The cover over a drone camera's tilt motor has slots to let out the heat of up to 10 W. Dust and splashes must not come in by the same way.

The slots are 1.7 mm wide and lie within a 42 mm circle in the cover's flat end. Inside, the cover is a round cup of 44 mm bore. Moving camera leads pass 0.8 mm behind that end wall and must not rub. Datum for all of these is the cup's axis and the inner face of its end. 200 a year.

Air has to pass and drops must not, at almost no depth. A disc of felt with a water-repellent finish does this: it lets air through at every slot and holds back dust and splashes. Plain felt would soak up water and wick it inside.

At 0.5 mm thick it leaves 0.3 mm to the leads. A 1 mm felt would touch them.

The diameter is 43.6 mm. That drops into the 44 mm cup without buckling, and overlaps the ring of slots by 0.8 mm all round, where it is bonded. The ribs between the slots support the rest. It is laser-cut from sheet bought with the water-repellent finish, and can be replaced when it clogs.

The vent alone does not let out 10 W. Air 40 K warmer than outside drives only about 0.05 l/s through the bare slots, which carries 2 W, and felt chokes most of that. The heat must leave through the aluminium yoke that holds the motor. With its covers this has about 0.01 m² of surface, so at 10 W/m²K a steady 10 W would warm it by 100 K. The designer of the gimbal's controller is therefore asked to hold the motor's average to 2 W over any 50 s, a rise of 20 K. That allows bursts of 10 W for up to 10 s, but a steady 10 W stays out of reach. At 2 W the motor's 7.5 ohm winding takes 0.52 A, which at 0.085 N m/A gives 0.044 N m. That would hold the camera, about 0.4 kg, even 10 mm out of balance (0.039 N m), and it is balanced about this axis. The disc stays the same.

CAD program (FreeCAD, mm):

```python
"""Vent filter."""

import FreeCAD as App
import Part
from FreeCAD import Vector

disc = Part.makeCylinder(43.6 / 2, 0.5)  # felt with a water-repellent finish

result = disc
Part.show(result)
```
